- 20,000 a year, for dry indoor racks.
- Closes the front of a 1U cable duct and hides the cords; goes on and comes off by hand, with 10 to 60 N at one end.
- Datum: middle of the plane through the duct's finger tips, where the inside of this part's face stops.
- It holds on two rows of springy steel fingers, each row 431 mm long. From the tips they rise outward at 30 degrees to crests 10.3 mm behind the datum and ±20.3 mm up. Behind the crests they fall at 30 degrees to ±17.4 mm, 16.6 mm back.
- Wanted press: each free crest 0.35 mm beyond its seat, before paint. Painted faces have a friction of 0.2 to 0.3.
- Room: ±22.2 mm up; the rack's screw heads start 226 mm either side of the middle.
- 0.25 kg at most.

To snap on by hand, this part has to flex along with the fingers, so it is thin: 0.8 mm DC01, about 0.19 kg. It is one open-ended channel, 433 mm long, which covers the finger rows with 1 mm over at each end. At 43.65 mm high it leaves 0.4 mm to each edge of the unit.

The flanges stand square, then lean inward as lips at 18 degrees. Friction of 0.3 corresponds to 17 degrees, so the crests slide down the lips and pull the face against the tips, and the cover can still be peeled off. The lips' edges are 38.4 mm apart, which puts them 0.8 mm further in than the seated crests.

A progressive die cuts the blank and forms the lips; the two square bends follow on a brake. Two 3 mm holes in one flange hang it for powder coating. They sit 1.9 mm clear of the square bend, so that bending does not distort them. The lips' corners are rounded to 2 mm.

The part in OpenSCAD (millimetres):

```openscad
// Cover. Origin: the middle of its outer face; the open side is up.

$fn = 96;

COVER_T = 0.8;  // thin enough to take a share of the snap
CORNER_R = 2;
PANEL_H = 43.65;
COVER_L = 433;
COVER_W = PANEL_H;
FLANGE = 8;
LIP = 6;
LIP_ANGLE = 18;  // steeper than the paint's angle of friction, so that the crests draw the cover home
HOLE_D = 3;  // holes to hang it by on the coating line
HOLE_END = 6.5;
HOLE_UP = 5;
eps = 0.01;

function dir(heading) = [cos(heading), sin(heading)];

// The corner points [y, z] along one side of the sheet.
function corners(start, legs, i = 0) =
    i == len(legs) ? [start] :
    concat([start], corners(start + legs[i][0] * dir(legs[i][1]), legs, i + 1));

// flange and lip are measured along the middle of the sheet
MITRE = COVER_T / 2 * tan(LIP_ANGLE / 2);
OUTSIDE = corners([0, 0], [
    [COVER_W / 2, 0],
    [FLANGE + COVER_T / 2 + MITRE, 90],
    [LIP + MITRE, 90 + LIP_ANGLE]
]);
INSIDE = corners([0, COVER_T], [
    [COVER_W / 2 - COVER_T, 0],
    [FLANGE - COVER_T / 2 - MITRE, 90],
    [LIP - MITRE, 90 + LIP_ANGLE]
]);

// The arc that rounds a corner where the line turns left from its heading.
function bend(corner, heading, turn, r) =
    let (
        centre = corner - r * tan(turn / 2) * dir(heading) + r * dir(heading + 90),
        steps = ceil($fn * turn / 360)
    )
    [for (i = [0 : steps]) centre + r * dir(heading - 90 + turn * i / steps)];

// One side of the sheet with its two bends rounded.
function bends(line, r) = concat(
    [line[0]],
    bend(line[1], 0, 90, r),
    bend(line[2], 90, LIP_ANGLE, r),
    [line[3]]
);

// half of the face, with its flange and lip
module half_section() {
    outer = bends(OUTSIDE, 2 * COVER_T);
    inner = bends(INSIDE, COVER_T);
    polygon(concat(outer, [for (i = [len(inner) - 1 : -1 : 0]) inner[i]]));
}

module sheet() {
    rotate([90, 0, 90])
        linear_extrude(COVER_L, center = true)
            for (side = [0, 1])
                mirror([side, 0])
                    half_section();
}

// the free corners of the lip
module lip_corners() {
    translate([0, OUTSIDE[3][0], OUTSIDE[3][1]])
        rotate([90 + LIP_ANGLE, 0, 0])
            translate([0, 0, -eps])
                linear_extrude(COVER_T + 2 * eps)
                    for (end = [0, 1])
                        mirror([end, 0])
                            translate([COVER_L / 2 - CORNER_R, -CORNER_R])
                                difference() {
                                    square(CORNER_R + eps);
                                    circle(CORNER_R);
                                }
}

// hanging holes, in one flange only
module holes() {
    for (x = [-1, 1] * (COVER_L / 2 - HOLE_END))
        translate([x, 0, HOLE_UP])
            rotate([90, 0, 0])
                cylinder(d = HOLE_D, h = COVER_W);
}

difference() {
    sheet();
    for (side = [0, 1])
        mirror([0, side, 0])
            lip_corners();
    holes();
}
```
